Column for a welding boom; 60 a year, indoors. Datum: foot centre, x toward the boom, z up; top at 4,200.

Square 35 mm guide bars lie diagonally across two corners, centred at x 157.5, y ±182.5. The counterweight inside needs 276 × 326 mm. A moment of 9.1 kN m along y acts at z 3,500; lean below 1 mrad.

Holes, mm:
+x face: M8, y ±42, z 669/1,629/2,589/3,549.
−x face: M8, y ±70, z 184/1,314/3,904, each ±42.
+y face (x, z): 70 port (−88, 609); 90 port (40, 3,984), four M6 on 116 circle; M8 x −110/−25, z 694/1,084; M5 (−5, 609), (−115, 3,944), (−61, 3,944); M10 (−10, 489).
−y face: 70 ports (80, 3,979), (−88, 2,279); M6 x −98/−42, z 2,179; M5 x −20, z 3,987/4,041.
A 25 mm bar crosses along x at y 35, z 3,114.

Lean decides the section, since the moment causes less than 10 MPa. The guide bars and the counterweight between them call for a closed box, and a stock hollow section is cheaper than one welded from plate.

S235 section of 300 × 350 mm with an 8 mm wall leaves 284 × 334 mm inside. Its longer side lies along y, where the moment acts. At about 185 × 10⁶ mm⁴ it leans 9.1 kN m × 3.5 m / EI = 0.8 mrad, before the guide bars add their share.

The wall also gives an M8 screw a full diameter of thread, so nothing bolted on needs nuts inside, where the counterweight runs. The crossing bar gets 26 mm holes.

The tube is sawn to 4,200 mm. Welding comes first, then drilling and tapping, so that heat can't shift the holes. Paint is last.

The model, in FreeCAD:

```python
"""Column tube. The solid stands on its foot centre; the heights of ports and fittings below are from the floor, COL_Z lower."""

import math

import FreeCAD as App
import Part
from FreeCAD import Vector

PX = Vector(1, 0, 0)
NX = Vector(-1, 0, 0)
PY = Vector(0, 1, 0)
NY = Vector(0, -1, 0)
SIDES = (-1, 1)


def grid(xs, ys):
    return [(x, y) for x in xs for y in ys]


def pair(half, middle=0):
    return middle - half, middle + half


def polar(radius, degrees):
    return radius * math.cos(math.radians(degrees)), radius * math.sin(math.radians(degrees))


def bolt_circle(d, count, start=0):
    return [polar(d / 2, start + 360 * k / count) for k in range(count)]


SKIRT_Z = 106
SKIRT_H = 260
DECK_T = 15
UNDER_DECK = SKIRT_Z + SKIRT_H
DECK_Z = UNDER_DECK + DECK_T
SEAT_T = 20
RING_H = 75
RING_Z = DECK_Z + SEAT_T
FLANGE_T = 20
FLANGE_Z = RING_Z + RING_H
COL_X, COL_Y, COL_L, COL_WALL, COL_R = 300, 350, 4200, 8, 16  # EN 10210 section, its seam in the middle of the +y face
COL_Z = FLANGE_Z + FLANGE_T
PORT_D = 70
TOP_PORT, CHAIN_PORT, CABINET_PORT = (80, 4475), (-88, 2775), (-88, 1105)  # x, z
RISER_X, RISER_CLAMP_Z = pair(10, CABINET_PORT[0]), 4440  # the lift motor's leads hang from clamps above their duct
CROSSING_X, CROSSING_Z = -20, pair(10, 4510)  # and follow the walls to their port, clear of the chains
PARKING_D, PARKING_Y, PARKING_Z = 26, 35, 3610
HATCH_AT = (40, 4480)
HATCH_D = 90
HATCH_PCD = 116
CATCH_Z = 710
CATCH_PITCH = 40
CATCH_TEETH = 48
CATCH_L = CATCH_TEETH * CATCH_PITCH
SLIDER_SEATS = pair(CATCH_L / 4, CATCH_L / 2)
SLIDER_SCREWS = pair(42)
SLIDERS_Z = [CATCH_Z + k * CATCH_L + z for k in range(2) for z in SLIDER_SEATS]
SLIDER_SCREW_THREAD = 8  # ISO 7379 shoulder screws
ABSORBER_STROKE = 50
LADDER_Z = 700
STAYS_Z = (1790, 4380)
LADDER_BOLTS = grid(pair(70), pair(42))
LADDER_PLATES_Z = (LADDER_Z - 20, *[z + 20 for z in STAYS_Z])
LEAD_CLAMP_SCREW = -17
LINK_PITCH = 80
LINK_SCREWS = pair(28)
LIFT_LOOP_X = -70
LIFT_LOOP_Z = 2715
CABINET_AT = (-150, 1350)
CABINET_BOLTS = grid((-125, -40), (-160, 230))
COLUMN_EARTH = (-145, -245)
COIL_HOOK = (-10, 985)
COIL_SCREW_THREAD = 10


def box_tube(width, height, wall, radius, length):
    def rounded_bar(w, h, r):
        bar = Part.makeBox(w, h, length, Vector(-w / 2, -h / 2, 0))
        corners = [e for e in bar.Edges if e.BoundBox.ZLength > length / 2]
        return bar.makeFillet(r, corners)

    return rounded_bar(width, height, radius).cut(rounded_bar(width - 2 * wall, height - 2 * wall, radius - wall))


def drill(shape, rows):
    clearance = 1
    rods = []
    for kind, d, depth, along, points in rows:
        for point in points:
            start = Vector(*point) - along * clearance
            rods.append(Part.makeCylinder(d / 2, depth + 2 * clearance, start, along))
    return shape.cut(rods)


HATCH_SCREWS = bolt_circle(HATCH_PCD, 4, 45)
# kind, diameter, depth, direction, points
COLUMN_TUBE_HOLES = [
    ("tapped", 5, COL_WALL, NY,
     [(x - side * LEAD_CLAMP_SCREW, COL_Y / 2, RISER_CLAMP_Z - COL_Z) for side, x in zip(SIDES, RISER_X)]),
    ("tapped", 8, COL_WALL, PX, [(-COL_X / 2, y, z + up - COL_Z) for z in LADDER_PLATES_Z for y, up in LADDER_BOLTS]),
    ("tapped", 8, COL_WALL, NY, [(CABINET_AT[0] - x, COL_Y / 2, CABINET_AT[1] + up - COL_Z) for x, up in CABINET_BOLTS]),
    ("plain", PORT_D, COL_WALL, PY, [(x, -COL_Y / 2, z - COL_Z) for x, z in (TOP_PORT, CHAIN_PORT)]),
    ("plain", PORT_D, COL_WALL, NY, [(CABINET_PORT[0], COL_Y / 2, CABINET_PORT[1] - COL_Z)]),
    ("tapped", 6, COL_WALL, PY, [(LIFT_LOOP_X + x, -COL_Y / 2, LIFT_LOOP_Z - LINK_PITCH / 2 - COL_Z) for x in LINK_SCREWS]),
    ("tapped", 5, COL_WALL, NY, [(CABINET_AT[0] - COLUMN_EARTH[0], COL_Y / 2, CABINET_AT[1] + COLUMN_EARTH[1] - COL_Z)]),
    ("tapped", SLIDER_SCREW_THREAD, COL_WALL, NX,
     [(COL_X / 2, y, z - ABSORBER_STROKE / 2 - COL_Z) for z in SLIDERS_Z for y in SLIDER_SCREWS]),
    ("tapped", 6, COL_WALL, NY, [(HATCH_AT[0] + x, COL_Y / 2, HATCH_AT[1] + up - COL_Z) for x, up in HATCH_SCREWS]),
    ("tapped", COIL_SCREW_THREAD, COL_WALL, NY, [(COIL_HOOK[0], COL_Y / 2, COIL_HOOK[1] - COL_Z)]),
    ("tapped", 5, COL_WALL, PY,
     [(CROSSING_X, -COL_Y / 2, z - side * LEAD_CLAMP_SCREW - COL_Z) for side, z in zip(SIDES, CROSSING_Z)]),
    ("plain", HATCH_D, COL_WALL, NY, [(HATCH_AT[0], COL_Y / 2, HATCH_AT[1] - COL_Z)]),
    *[("plain", PARKING_D, COL_WALL, PX * -side, [(side * COL_X / 2, PARKING_Y, PARKING_Z - COL_Z)]) for side in SIDES],
]


def make_column_tube():
    tube = box_tube(COL_X, COL_Y, COL_WALL, COL_R, COL_L)
    return drill(tube, COLUMN_TUBE_HOLES)


result = make_column_tube()
Part.show(result)
```
